This is the top half of a pole that holds a trampoline's safety net. The datum is the top of the lower half, on its axis.

- A spigot, 28 mm outside, stands 70 mm up from the datum. The piece slips over it with about 0.6 mm of play. A 4.8 mm tapping screw enters from the outward side, 35 mm up.
- The top end must be upright, 1,236 mm up and 229 mm inward.
- A plastic cap with a 31.3 mm bore, 36 mm deep, goes over that end. Two barbs, 4 mm wide, on opposite sides along the net's rim, catch in openings centred 16 mm below the end.
- The net's rim is about 8 mm above the end and may be pushed outward with 100 N.
- A foam sleeve is threaded along the piece, past its lower bend.
- Outdoors; 300,000 a year.

Steel tube, 31 mm outside with a 1.2 mm wall, fits both ends: its 28.6 mm bore slips over the spigot, and the cap goes over the outside with 0.3 mm to spare.

The tube rises straight for 731 mm, leans inward by 35 degrees and turns upright again. The lower bend has a 350 mm radius so that the foam can be pushed round it. The upper one is tight, 64 mm or two diameters, and leaves 48 mm of straight tube for the cap.

The weakest section is at the 5.3 mm screw hole. There 100 N × 1,209 mm = 121 N·m, about 180 MPa if the tube carries it alone, against a yield of 355 MPa.

One 8 mm hole drilled across both walls makes the two openings for the barbs. The screw hole is pierced before bending, in one wall only. The tube is bought galvanised inside and out, and the holes' edges need zinc paint.

The model, in CadQuery:

```python
"""Upper pole, drawn lying down: the origin is the datum, X points up the pole and Y inward."""

from math import cos, radians, sin, sqrt
import cadquery as cq

RING_R, BOX_Z = 2109, 850  # the frame's joint that holds the pole: out from the trampoline's middle, and up from the ground
BOX = 48
BOX_UNDER = BOX_Z - BOX / 2
WALL = 1.2
UPPER_POLE_D = 31
CLEAR_D = 5.3
JOINT_SCREW_UP = 35
HOOP_R, HOOP_Z = 1880, 3170
POLE_FOOT_Z, LOWER_POLE_L = BOX_UNDER - 150, 1250
JOINT_Z = POLE_FOOT_Z + LOWER_POLE_L
LEAN, KNEE_R, NECK_R, NECK_L = 35, 350, 64, 48
CAP_WALL = 2.5
CATCH_D = 8
CATCH_DOWN = 16
BARB_W = 4
SLOT_W = 11


def rise(angle, radius):
    """How far a bend carries a centre line sideways."""
    return radius * (1 - cos(radians(angle)))


def run(angle, radius):
    """How far a bend carries a centre line forward."""
    return radius * sin(radians(angle))


POLE_END = sqrt((SLOT_W / 2 + CAP_WALL) ** 2 - BARB_W ** 2 / 4)  # from the middle of the net's rim down to the pole's end, which meets the cap there
SLANT = (RING_R - HOOP_R - rise(LEAN, KNEE_R + NECK_R)) / sin(radians(LEAN))
KNEE_Z = HOOP_Z - POLE_END - NECK_L - run(LEAN, KNEE_R + NECK_R) - SLANT * cos(radians(LEAN))
CATCH = (HOOP_Z - POLE_END - CATCH_DOWN - JOINT_Z, RING_R - HOOP_R)  # the cross hole for the cap's barbs

centre_line = (
    cq.Workplane("XY")
    .hLine(KNEE_Z - JOINT_Z)
    .tangentArcPoint((run(LEAN, KNEE_R), rise(LEAN, KNEE_R)))
    .polarLine(SLANT, LEAN)
    .tangentArcPoint((run(LEAN, NECK_R), rise(LEAN, NECK_R)))
    .hLine(NECK_L)
    .wire()
)

# a hole for the joint's screw, through one wall
screw_hole = (
    cq.Workplane("XZ", origin=(JOINT_SCREW_UP, 0, 0))
    .circle(CLEAR_D / 2)
    .extrude(UPPER_POLE_D)
)

catch_hole = (
    cq.Workplane("XY")
    .center(*CATCH)
    .circle(CATCH_D / 2)
    .extrude(UPPER_POLE_D, both=True)
)

result = (
    cq.Workplane("YZ")
    .circle(UPPER_POLE_D / 2)
    .circle(UPPER_POLE_D / 2 - WALL)
    .sweep(centre_line)
    .cut(screw_hole)
    .cut(catch_hole)
)
```
